The forearm of a robot is a closed box of 4 mm steel sheet, 92 mm high inside, and has to be earthed. A 6 mm2 lead comes in and ends in a ring terminal for M6, 10 mm wide and 1.7 mm thick. Give it a sound screw point on the box's floor.

The fitter works from above through a hand hole of 126 by 56 mm in the roof, directly over the spot. He has an M6 x 10 screw and a toothed washer 11 mm across and 0.7 mm thick. The contact must stay bare metal while the rest is painted, and must not work loose when the arm shakes. Nothing may show or stick out under the floor. 40 a year.

Four millimetres of sheet would hold an M6 screw by four turns, and its end would come out below. A small block on the floor gives a full thread instead. It is sawn from S235 square bar, welded to the box and so connected to it by metal all the way.

The block is 20 mm square, so the terminal's 10 mm ring bears on it all round; the 11 mm washer lies on the ring, under the screw's head. It is 16 mm high. The M6 thread is blind, with 10 mm of full depth; after terminal and washer, the screw has 7.6 mm in it, more than its own diameter. The drilled hole keeps its full width down to 3 mm above the floor, and the drill's point ends 1.5 mm above it, so the sheet stays whole.

The thread is cut after welding, through the hand hole, and the top is masked when the arm is painted.

CAD program (build123d, mm):

```python
"""Earth boss."""

import math
from collections import namedtuple
from build123d import *

EARTH_BOSS = (20, 20, 16)
LEAD_IN = 0.5
DRILL_POINT = 118
UP, DOWN = (Align.CENTER, Align.CENTER, Align.MIN), (Align.CENTER, Align.CENTER, Align.MAX)
PITCH = {3: 0.5, 4: 0.7, 5: 0.8, 6: 1, 8: 1.25, 10: 1.5, 12: 1.75, 16: 2, 20: 2.5}
CLEAR = {3: 3.4, 4: 4.5, 5: 5.5, 6: 6.6, 8: 9, 10: 11, 12: 13.5, 16: 17.5, 20: 22}
SINK = {5: 10, 6: 11, 8: 15, 10: 18, 12: 20, 16: 26}
CENTRE = [(0, 0)]
Holes = namedtuple("Holes", "kind face spots size depth blind pitch", defaults=(False, None))


def top(z):
    return Plane.XY.offset(z)


def pitch_of(holes):
    return holes.pitch or PITCH[holes.size]


def cut(*patterns):
    """Cuts hole patterns into the piece that is being built."""
    for h in patterns:
        d = CLEAR[h.size] if h.kind in ("clear", "sunk", "cone") else h.size
        with Locations(h.face), Locations(*h.spots):
            Cylinder(d / 2, h.depth, align=DOWN, mode=Mode.SUBTRACT)
            if h.kind == "sunk":
                Cylinder(SINK[h.size] / 2, h.size + 1, align=DOWN, mode=Mode.SUBTRACT)
            if h.kind == "cone":
                Cone(d / 2, 1.12 * h.size, 1.12 * h.size - d / 2, align=DOWN, mode=Mode.SUBTRACT)
            if h.kind == "reamed":
                Cone(d / 2, d / 2 + LEAD_IN, LEAD_IN, align=DOWN, mode=Mode.SUBTRACT)
            if h.kind == "reamed" and h.blind and d <= 12:
                Cylinder(d / 2 - 0.1, h.depth + 0.5, align=DOWN, mode=Mode.SUBTRACT)
                with Locations((0, 0, -h.depth - 0.5)):
                    Cone(0, d / 2 - 0.1, (d / 2 - 0.1) / math.tan(math.radians(DRILL_POINT / 2)), align=DOWN, mode=Mode.SUBTRACT)
            if h.kind == "tapped" and h.blind:
                Cylinder((d - pitch_of(h)) / 2, h.depth + 3 * pitch_of(h), align=DOWN, mode=Mode.SUBTRACT)


BOSS_EARTH_TAP = Holes("tapped", top(EARTH_BOSS[2]), CENTRE, 6, 10, True)

with BuildPart() as boss:
    Box(*EARTH_BOSS, align=UP)
    cut(BOSS_EARTH_TAP)

result = boss.part
```
